Along the rear of a drone's wing, each control flap needs a hinge that also stops air leaking through the gap.

- The hinge line is 305 mm long and swept 21°. The ends of the flap, and of the space for the hinge, run fore and aft, which is 21° off square to the hinge line.
- The flap swings 26° down and 30° up.
- Wing and flap each offer 9 mm of gluing width, from 1 to 10 mm beside the hinge line, in a recess that leaves 0.5 mm under the covers.
- Thin stiff covers go on top of the hinge, one on the wing and one on the flap, and leave 1 mm between them.
- Normal air load is 4 N. If the flap jams, its servo can pull with 45 N, 47 mm from the inner end of the hinge line.
- It works in rain, from −5 to 35 °C.
- 800 a year; one design for left and right.

A row of hinge pins would leave gaps and need lining up over 305 mm. One flexible strip along the whole flap is hinge and seal together.

I cut it from 0.5 mm fabric, which must be coated with polyurethane on both faces: a bare weave would let air and rain through. All the bending happens in the 1 mm between the covers: 30° over that length is a radius of about 2 mm, which a woven strip follows and a stiff sheet would not. Its life in bending is still to be tested.

It reaches 10 mm each way from the hinge line, and about 9 mm of that is glued on each side. That gives some 2,700 mm², so even 45 N from a jammed servo is only 0.017 MPa on average. The servo pulls near the inner end, where the glue carries about three times that, 0.05 MPa, which is still little.

The ends are cut at 21°, in line with those of the flap. The strip is the same on both faces, so it is turned over for the other wing. A laser cuts it from flat material without a tool.

The model, in FreeCAD:

```python
"""Hinge tape."""

import math

import FreeCAD as App
import Part
from FreeCAD import Vector

HINGE_AT = Vector(209, 490, 34)
HINGE_SWEEP = 21
ELEVON_TIP_X = 494
TAPE_T = 0.5
TAPE_LAP = 10
ELEVON_L = (ELEVON_TIP_X - HINGE_AT.x) / math.cos(math.radians(HINGE_SWEEP))


def raked(y0, y1):
    """A strip along the hinge whose ends run fore and aft."""
    rake = math.tan(math.radians(HINGE_SWEEP))
    return [Vector(x + y * rake, y, 0) for x, y in ((0, y0), (ELEVON_L, y0), (ELEVON_L, y1), (0, y1))]


corners = raked(-TAPE_LAP, TAPE_LAP)
outline = Part.makePolygon(corners + corners[:1])
tape = Part.Face(outline).extrude(Vector(0, 0, TAPE_T))

result = tape
Part.show(result)
```
